This is the hull-side arm of the sliding fork that carries a crawler's idler wheel. It must also keep the wheel's axle from turning with the drag of seals and bearings.

Datum is the axle's centre. The axle is 34.98 mm in diameter, and its end here has two upright flats, 28 mm across. Guide faces lie 37 mm below and 53 mm above. A cross plate 15.88 mm thick joins the arms, with its front face 192 mm behind the axle; the recoil spring pushes on it 43 mm above the axle's line. Sideways there are 17.4 mm between the wheel's shims and the guide wall.

The track pulls the wheel back with up to 42 kN, shared by two arms. Mud and water. 300 a year.

Everything here lies in one plane, so I cut the arm from 15.88 mm S355 plate by laser. That fills the 17.4 mm of room and leaves some play. It is 88 mm high, 1 mm clear of each guide face, and 270 mm long, from 54 mm ahead of the axle to just behind the cross plate, where it is welded. Its corners are rounded so that they don't dig into the guides.

The hole does the locking: 35.3 mm round with flats 28.3 mm apart, cut in the same pass, so no key or screw is needed. The 21 kN pull bears on a flat 21 mm high, which gives 63 MPa.

The spring's line lies 43 mm above the axle, so the arm also bends, by 0.9 kNm at most. At the hole 15.9 cm³ are left, which gives 57 MPa, plus 25 MPa of compression. The thickness is therefore ample.

The model, in FreeCAD:

```python
"""Keyed arm. The fork's inner arm: it holds the axle by its flats, against the drag of seals and bearings.

y and z are the whole machine's, so the axle's centre lies at y = -636, z = 166. The front points to -y, z is up,
and x = 0 is the middle of the plate.
"""

import math

import FreeCAD as App
import Part
from FreeCAD import Vector

T16 = 15.88
PIN_PLAY = 0.3
LUG_H = 20
CARCASS = 18
RUN_Z = LUG_H + CARCASS
WHEELBASE = 1310
SPROCKET_Y = 660
IDLER_R = 128
TAKE_UP = 14  # a new track holds the idler so far short of the full wheelbase; the adjuster takes up its stretch
IDLER_Y = SPROCKET_Y - WHEELBASE + TAKE_UP
IDLER_Z = RUN_Z + IDLER_R
ROLLER_BEARING = (25, 62, 17)
IDLER_BEARING = (35, 72, 18.25)
AXLE_D = ROLLER_BEARING[0]
IDLER_AXLE_D = IDLER_BEARING[0]
PIVOT_D = 30
WAY_LOW = 129
WAY_HIGH = 219
WAY_FRONT = -690
PIN_FLATS = {AXLE_D: 17, PIVOT_D: 22, IDLER_AXLE_D: 28}
YOKE_Y = -444
SPRING_FRONT = YOKE_Y + T16


def flatted(diameter, across_flats):
    """A round with two upright flats."""
    r = diameter / 2
    y = across_flats / 2
    z = math.sqrt(r**2 - y**2)
    top = Part.Arc(Vector(0, y, z), Vector(0, 0, r), Vector(0, -y, z))
    front = Part.LineSegment(Vector(0, -y, z), Vector(0, -y, -z))
    bottom = Part.Arc(Vector(0, -y, -z), Vector(0, 0, -r), Vector(0, y, -z))
    back = Part.LineSegment(Vector(0, y, -z), Vector(0, y, z))
    return Part.Face(Part.Wire([c.toShape() for c in (top, front, bottom, back)]))


across_flats = PIN_FLATS[IDLER_AXLE_D] + PIN_PLAY

low, high = WAY_LOW + 1, WAY_HIGH - 1
rear = SPRING_FRONT + 8
part = Part.makeBox(T16, rear - WAY_FRONT, high - low, Vector(-T16 / 2, WAY_FRONT, low))
for y, z, radius in ((WAY_FRONT, low, 10), (rear, low, 10), (rear, high, 6), (WAY_FRONT, high, 10)):
    corner = [e for e in part.Edges if e.CenterOfMass.distanceToPoint(Vector(0, y, z)) < 0.01]
    part = part.makeFillet(radius, corner)

hole = flatted(IDLER_AXLE_D + PIN_PLAY, across_flats)
hole = hole.translated(Vector(-T16, IDLER_Y, IDLER_Z)).extrude(Vector(2 * T16, 0, 0))

result = part.cut(hole)
Part.show(result)
```
